Each of three chemical enclosures is exhausted through its back wall. Design the collar that joins the wall to the plant's duct and carries a pressure switch.

- Datum: outer face of the wall, which is polypropylene, and the axis of its 80 mm exhaust hole.
- The duct is 4 inch pipe, 114.3 outside, joined by a sleeve that needs 50 mm of grip.
- The switch has a G1/8 stub and a round case 52 across. It must sense the suction just behind the wall's hole, and stay dry when condensate runs in the duct.
- 110 m³/h of acid fumes, at less than 300 Pa of suction. The plant supports its own duct.
- 60 a year.

The plant's duct is a standard pipe size, so the collar is a length of the same polypropylene pipe: 114.3 outside with a 6 mm wall. It is sawn square and welded to the wall. The 102 mm bore is wider than the 80 mm hole, which leaves the hole as the throat that the switch measures.

One G1/8 hole is tapped through the side, 32 from the wall. The switch's case reaches 26 either way from there, so it clears the wall by 6. The collar is fitted with this hole at the top, where condensate can't run into the switch. The 6 mm wall gives the thread six turns, enough for a light switch.

The length follows: the switch's case ends 58 from the wall, and at 110 long the collar leaves 52 for the sleeve.

CAD program (build123d, mm):

```python
"""Exhaust collar. It stands on the wall's outer face at z = 0; +Y is up once it is fitted."""

from build123d import *

G18 = (9.73, 0.907)
WALL = 12
COLLAR_D, COLLAR_WALL, COLLAR_L = 114.3, 6, 110  # exhaust, 4 inch pipe
COLLAR_TAP = 32
UP, DOWN = (Align.CENTER, Align.CENTER, Align.MIN), (Align.CENTER, Align.CENTER, Align.MAX)


def rear(x, z, y):
    return Plane((x, y, z), (-1, 0, 0), (0, 1, 0)).location


EXHAUST_TAP = rear(0, COLLAR_TAP, COLLAR_D / 2)  # on top of the collar, where it stays dry


def drill(face, places, d, depth=WALL):
    with Locations(*[face * Pos(*place) for place in places]):
        Cylinder(d / 2, depth, align=DOWN, mode=Mode.SUBTRACT)


def barrel(d, z0, z1, at=Location(), mode=Mode.ADD):
    with Locations(at * Pos(0, 0, z0)):
        Cylinder(d / 2, z1 - z0, align=UP, mode=mode)


def bore(d, z0, z1, at=Location()):
    barrel(d, z0, z1, at, Mode.SUBTRACT)


with BuildPart() as part:
    barrel(COLLAR_D, 0, COLLAR_L)
    bore(COLLAR_D - 2 * COLLAR_WALL, 0, COLLAR_L)
    drill(EXHAUST_TAP, [(0, 0)], G18[0])

result = part.part
```
